Design the end closure of a potted converter. One part serves both ends, so we need 200,000 a year. Datum: the case's sawn end is x = 0 with outward positive, the panel is z = 0, and the middle is y = 0.

The case is 23.6 mm wide and 20.4 high, plus four ribs along each side, 0.2 high, 2.3 wide and spaced at 4.3 about z = 9.7. It is open underneath over the middle 16.6 mm. Its inside is 21.6 wide, from z = 1 to 19.4, with 1 mm corner radii at the top and 0.4 at the bottom. Rails stand 1 mm in from each side between z = 13.1 and 17.1, with the circuit board between them. Anything reaching inside must keep within 1.5 mm of the case walls.

Two leads, 1.72 mm across, leave at y = ±6.2, z = 8. Liquid resin is poured in with the unit on its roof, and must not leak out past leads or joint.

The cap also holds the unit down, by an M3 pan-head screw with a 9 mm washer at x = 6.5, y = 0. That screw resists 50 N of lift. Reach no further than x = 12. The case beside it gets to about 90 °C at full load, and the cap itself to 100 °C before a thermal cut-out acts.

Closing, sealing and mounting in one piece at this number means a moulding. I chose PBT with 30% glass, pulled along the leads in a two-plate mould. ABS is cheaper, but at 100 °C it is at its limit and too soft to hold the unit down. The model below gives the finished sizes; the mould is cut larger for the PBT's shrinkage, which is less along the glass fibres than across them.

The ear is 1.9 mm thick, with a 4.2 mm slot open at the tip, since a closed hole would need a slide. At its 16 mm root, 50 N x 4.8 mm gives 25 MPa, or about 22 MPa with the gussets counted. ABS bears some 40 MPa cold, but less than 20 at 90 °C and only a few at 100 °C, so in ABS the ear would miss its 50 N when hot. The glass-filled PBT still bears over 50 MPa at 100 °C, twice what the ear sees. Two 1 mm gussets tie it to the lead collars and clear the washer by 0.3 mm when the screw is centred.

Each collar is hollow behind, which keeps its wall near the plate's 1.7 mm and lets resin in. A funnel guides the lead into a 1.65 mm hole, tight enough to hold back resin.

A spigot 2.6 mm deep leaves 0.15 mm for glue and is broken for the rails and board. Eight crush ribs, 0.05 mm oversize, centre it and hold it while the glue sets.

The model, in CadQuery:

```python
"""End cap, moulded in PBT with 30% glass. Sizes are the finished part's; the mould allows for shrinkage."""

from math import radians, tan
import cadquery as cq

LENGTH, WIDTH, HEIGHT = 59, 24, 20.4
CASE_L = 41
WALL = 1
ROOF_R, FOOT_R, EDGE_R = 2, 0.7, 0.4
RIBS, RIB_W, RIB_H, RIB_PITCH, RIB_Z = 4, 2.3, 0.2, 4.3, 9.7
BODY_W = WIDTH - 2 * RIB_H
ROOM_W, ROOM_H = BODY_W - 2 * WALL, HEIGHT - 2 * WALL
SLOT = 2
PLATE_T, BLEND, DRAFT = 1.7, 0.3, 1
EAR_L = (LENGTH - CASE_L) / 2 - PLATE_T
EAR_T, EAR_ROOT, EAR_TIP, EAR_R, EAR_DRAFT = 1.9, 16, 12.6, 1.8, 0.5
FORK_D, FORK_MOUTH, FORK_X = 4.2, 4.8, 3  # open slot for an M3 pan head (ISO 7045) on a 9 mm washer (ISO 7093); two stand 54 apart, at 0.2 Nm
GUSSET_Y, GUSSET_T, GUSSET_L, GUSSET_TOP = 5.2, 1, 4, 4.5  # one from each prong up to its collar
LEAD_Y, LEAD_Z, LEAD_HOLE = 6.2, 8, 1.65
LEAD_PLACES = [(y, LEAD_Z) for y in (-LEAD_Y, LEAD_Y)]
COLLAR_D, COLLAR_H, COLLAR_RIM, COLLAR_DISH = 8, 2.1, 0.6, 0.4
CORE_D, CORE_DEPTH, LEAD_IN = 5.2, 2, 0.6  # collars cored from behind, with a funnel for the lead
SPIGOT_L, SPIGOT_T, GLUE_GAP = 2.6, 1.1, 0.15  # its length and thickness, and the glue gap
CRUSH_D, CRUSH_L, CRUSH = 0.9, 2, 0.05  # ribs that centre the spigot and hold it while the glue sets
CRUSH_Y, CRUSH_Z = 9.3, (4, 11)
BOARD_T = 1.6
BOARD_Z = 14.5
SLOT_Z = BOARD_Z + BOARD_T - SLOT / 2


def rounded(width, low, high, foot_r, roof_r, bumps=()):
    """A rounded rectangle on YZ, with bumps (height, z) along both sides."""
    y = width / 2
    shape = (
        cq.Workplane("YZ")
        .moveTo(foot_r - y, low)
        .lineTo(y - foot_r, low)
        .tangentArcPoint((y, low + foot_r), relative=False)
    )
    for h, z in bumps:
        shape = shape.lineTo(y + h, z)
    shape = (
        shape.lineTo(y, high - roof_r)
        .tangentArcPoint((y - roof_r, high), relative=False)
        .lineTo(roof_r - y, high)
        .tangentArcPoint((-y, high - roof_r), relative=False)
    )
    for h, z in reversed(bumps):
        shape = shape.lineTo(-y - h, z)
    return (
        shape.lineTo(-y, low + foot_r)
        .tangentArcPoint((foot_r - y, low), relative=False)
        .close()
    )


def outline():
    """The ribbed outline that case and caps share."""
    bumps = []
    for i in range(RIBS):
        z = RIB_Z + (i - (RIBS - 1) / 2) * RIB_PITCH
        bumps += [
            (0, z - RIB_W / 2),
            (RIB_H, z - RIB_W / 2 + RIB_H),
            (RIB_H, z + RIB_W / 2 - RIB_H),
            (0, z + RIB_W / 2),
        ]
    return rounded(BODY_W, 0, HEIGHT, FOOT_R, ROOF_R, bumps)


def room(gap=0):
    """The inside of the case, less a gap all round."""
    return rounded(ROOM_W - 2 * gap, WALL + gap, HEIGHT - WALL - gap, EDGE_R, ROOF_R - WALL)


def drafted(profile, length, draft=DRAFT):
    """A YZ profile drawn out along X, narrowing by the draft with sharp corners."""
    near = profile.val()
    far = near.offset2D(-abs(length) * tan(radians(draft)), "intersection")[0]
    return cq.Workplane(obj=cq.Solid.makeLoft([near, far.moved(cq.Location((length, 0, 0)))]))


def cones(x, d, length, draft=DRAFT):
    """Round, drafted bosses at the two lead places, from x outward."""
    cone = cq.Solid.makeCone(d / 2, d / 2 - length * tan(radians(draft)), length)
    return (
        cq.Workplane("YZ", origin=(x, 0, 0))
        .pushPoints(LEAD_PLACES)
        .eachpoint(lambda loc: cone.moved(loc), useLocalCoordinates=True, combine=True)
    )


def make_ear():
    """The forked foot, from the plate's inner face outward."""
    tip, lean = PLATE_T + EAR_L, tan(radians(EAR_DRAFT)) * (EAR_L + 1)
    plan = (
        cq.Workplane("XY")
        .polyline([(0, -EAR_ROOT / 2), (PLATE_T, -EAR_ROOT / 2), (tip, -EAR_TIP / 2), (tip, EAR_TIP / 2), (PLATE_T, EAR_ROOT / 2), (0, EAR_ROOT / 2)])
        .close()
        .extrude(EAR_T)
        .edges("|Z and >X")
        .fillet(EAR_R)
    )
    side = (
        cq.Workplane("XZ")
        .polyline([(0, 0), (PLATE_T, 0), (tip + 1, lean), (tip + 1, EAR_T - lean), (PLATE_T, EAR_T), (0, EAR_T)])
        .close()
        .extrude(EAR_ROOT, both=True)
    )
    ear = (
        plan.intersect(side)
        .edges()
        .filter(lambda e: e.Center().x > PLATE_T + 0.1 and e.BoundingBox().zlen < 0.5)
        .fillet(BLEND)
    )
    slot = (
        cq.Workplane("XY")
        .moveTo(PLATE_T + FORK_X, FORK_D / 2)
        .threePointArc((PLATE_T + FORK_X - FORK_D / 2, 0), (PLATE_T + FORK_X, -FORK_D / 2))
        .lineTo(tip, -FORK_MOUTH / 2)
        .lineTo(tip, FORK_MOUTH / 2)
        .close()
        .extrude(EAR_T)
    )
    fork = (  # its edges stay square, so that the washer bears right up to them
        plan.cut(slot)
        .edges("|Z")
        .filter(lambda e: abs(abs(e.Center().y) - FORK_MOUTH / 2) < 0.01)
        .fillet(2 * BLEND)
    )
    cove_l = EAR_ROOT / 2 - 2 * BLEND
    cove = (  # a cove at the root
        cq.Workplane("XZ", origin=(PLATE_T, 0, EAR_T))
        .rect(2 * BLEND, 2 * BLEND)
        .extrude(cove_l, both=True)
        .cut(
            cq.Workplane("XZ", origin=(PLATE_T + BLEND, 0, EAR_T + BLEND))
            .circle(BLEND)
            .extrude(cove_l, both=True)
        )
    )
    return ear.intersect(fork).union(cove)


def make_gussets():
    """Two webs that tie the prongs to the collars."""
    side = (
        cq.Workplane("XZ", origin=(PLATE_T, 0, 0))
        .polyline([(0, 0), (GUSSET_L, 0), (GUSSET_L, EAR_T), (COLLAR_H - 2 * BLEND, GUSSET_TOP), (0, GUSSET_TOP)])
        .close()
        .extrude(WIDTH, both=True)
    )
    return (
        cq.Workplane("YZ", origin=(PLATE_T, 0, 0))
        .pushPoints([(y, (EAR_T + GUSSET_TOP) / 2) for y in (-GUSSET_Y, GUSSET_Y)])
        .rect(GUSSET_T, GUSSET_TOP)
        .extrude(GUSSET_L, taper=DRAFT)
        .intersect(side)
    )


def make_spigot():
    """The lip that enters the case, with its crush ribs."""
    inset = CRUSH_D / 2 - CRUSH
    # the spigot is broken for the rails and the board
    gap = cq.Workplane("YZ").center(0, SLOT_Z).rect(WIDTH, SLOT + 2 * WALL + 4 * GLUE_GAP)
    spigot = (
        drafted(room(GLUE_GAP), -SPIGOT_L)
        .cut(drafted(room(GLUE_GAP + SPIGOT_T), -SPIGOT_L, -DRAFT))
        .cut(drafted(gap, -SPIGOT_L, -DRAFT))
        .faces("<X")
        .edges()
        .chamfer(BLEND)
    )
    places = [(y, HEIGHT / 2 + z) for y in (-CRUSH_Y, CRUSH_Y) for z in (inset - ROOM_H / 2, ROOM_H / 2 - inset)]
    places += [(y, z) for y in (inset - ROOM_W / 2, ROOM_W / 2 - inset) for z in CRUSH_Z]
    ribs = (
        cq.Workplane("YZ")
        .pushPoints(places)
        .circle(CRUSH_D / 2)
        .extrude(-CRUSH_L)
        .faces("<X")
        .edges()
        .chamfer(BLEND)
    )
    return spigot.union(ribs)


def circles(part, x, d):
    """The round edges of diameter d that lie at x."""
    return [e for e in part.edges("%CIRCLE").vals() if abs(e.Center().x - x) < 0.01 and abs(2 * e.radius() - d) < 0.2]


def collar_cores():
    """The hollows behind a cap's two collars, which the resin fills."""
    return (
        cones(0, CORE_D, CORE_DEPTH)
        .faces(">X")
        .edges()
        .fillet(2 * BLEND)
        .union(cones(CORE_DEPTH, LEAD_HOLE + 2 * LEAD_IN, LEAD_IN, 45))
    )


face = PLATE_T + COLLAR_H
cap = drafted(outline(), PLATE_T).faces(">X").edges().chamfer(RIB_H)
cap = cap.union(make_ear()).union(cones(PLATE_T, COLLAR_D, COLLAR_H))
cap = cap.newObject(circles(cap, PLATE_T, COLLAR_D) + circles(cap, face, COLLAR_D)).fillet(BLEND)
dishes = (
    cq.Workplane("YZ", origin=(face, 0, 0))
    .pushPoints(LEAD_PLACES)
    .circle(COLLAR_D / 2 - COLLAR_RIM)
    .extrude(-COLLAR_DISH)
)
cap = cap.cut(dishes).cut(collar_cores())
cap = cap.newObject(circles(cap, face - COLLAR_DISH, COLLAR_D - 2 * COLLAR_RIM)).fillet(BLEND)
cap = cap.cut(cq.Workplane("YZ").pushPoints(LEAD_PLACES).circle(LEAD_HOLE / 2).extrude(face))
cap = cap.union(make_gussets()).union(make_spigot())

result = cap
```
